An automatic vehicle charges by parking beside a station, which presses two sprung shoes against its side. Each shoe needs a contact on the vehicle: two a vehicle, 600 a year.

- Current 30 A at 29 V.
- The shoe is 60 mm long and 15 mm high. The vehicle stops within ±60 mm along its path, and its height varies by ±3 mm.
- The two contacts lie level, one above the other, 40 mm between centres, on a flat insulating board. They must stay at least 10 mm apart.
- The board has holes for M6 screws 140 mm apart on each contact's centre line. One screw of each contact also carries the current inward.
- The shoe slides on as the vehicle rolls in; it must not catch on anything.
- Dry indoor air.

A shoe of 60 mm that may stand 60 mm off either way covers 180 mm; I make the bar 205 mm long. In height, 15 mm and 3 mm either way need 21 mm. The bar is 25 mm high, which leaves 15 mm between the two.

Copper carries the current and keeps a low contact resistance under the shoe. The section of 125 mm² is far more than 30 A needs. The screws decide the thickness: an M6 countersunk head sinks 3.4 mm, so 5 mm leaves 1.6 mm of straight hole below it. The heads end flush, and the shoe slides over them.

The bar is cut from flat sheet by laser, then drilled and countersunk in a jig at ±70 mm. Its corners are rounded to 3 mm, and tumbling breaks the edges. That alone would leave a square step of 5 mm at each end, and a shoe that arrives from the end along the board would strike it. So each end of the face has a slope 12 mm long that falls 4.5 mm, milled before tumbling. That leaves 205 - 24 = 181 mm flat, and the shoe needs 180 mm. A shoe with its edges rounded to 2 mm climbs the 0.5 mm that is left at the tip; I ask the station's designer for that rounding. The board's own end is a square step of 8 mm, 10 mm beyond the bar, and can stop the shoe first. I ask the board's designer to lengthen it from 225 to 250 mm and to let the last 20 mm at each end fall 7.5 mm, which is as gentle as the bar's slope. The face stays bare.

The model, in OpenSCAD:

```openscad
// Charge bar.

$fn = 96;
eps = 0.01;

SIZE = 6;  // countersunk screws, M6
CLEAR = 6.6;  // ISO 273 medium
SUNK = 2.24;  // ISO 10642 head across, in diameters
SIDES = [1, -1];  // signs of mirrored places

CHARGE_BAR = [205, 25, 5];
BAR_RADIUS = 3;
BAR_SLOPE = [12, 4.5];  // length and fall of the slope at each end, which the shoe climbs
CHARGE_STUDS = 70;  // from the middle of the bar, along it


// A hole through depth, with its head flush at z = 0
module countersink(size, clear, depth) {
    sink = (SUNK * size - clear) / 2;
    translate([0, 0, -depth - eps])
        cylinder(d = clear, h = depth + 2 * eps);
    translate([0, 0, -sink])
        cylinder(r1 = clear / 2, r2 = SUNK * size / 2 + eps, h = sink + eps);
}


// A box with round upright edges, standing on z = 0
module block(size, radius) {
    linear_extrude(size[2])
        offset(r = radius)
            square([size[0] - 2 * radius, size[1] - 2 * radius], center = true);
}


// Everything above the slope at the +x end
module slope_cut() {
    start = CHARGE_BAR[0] / 2 - BAR_SLOPE[0];
    top = CHARGE_BAR[2];
    beyond = start + 2 * BAR_SLOPE[0];  // the cut runs on past the bar's end
    rotate([90, 0, 0])
        linear_extrude(2 * CHARGE_BAR[1], center = true)
            polygon([
                [start - BAR_SLOPE[0], top + BAR_SLOPE[1]],
                [beyond, top - 2 * BAR_SLOPE[1]],
                [beyond, top + BAR_SLOPE[1]]
            ]);
}


difference() {
    block(CHARGE_BAR, BAR_RADIUS);
    for (s = SIDES)
        translate([s * CHARGE_STUDS, 0, CHARGE_BAR[2]])
            countersink(SIZE, CLEAR, CHARGE_BAR[2]);
    slope_cut();
    mirror([1, 0, 0]) slope_cut();
}
```
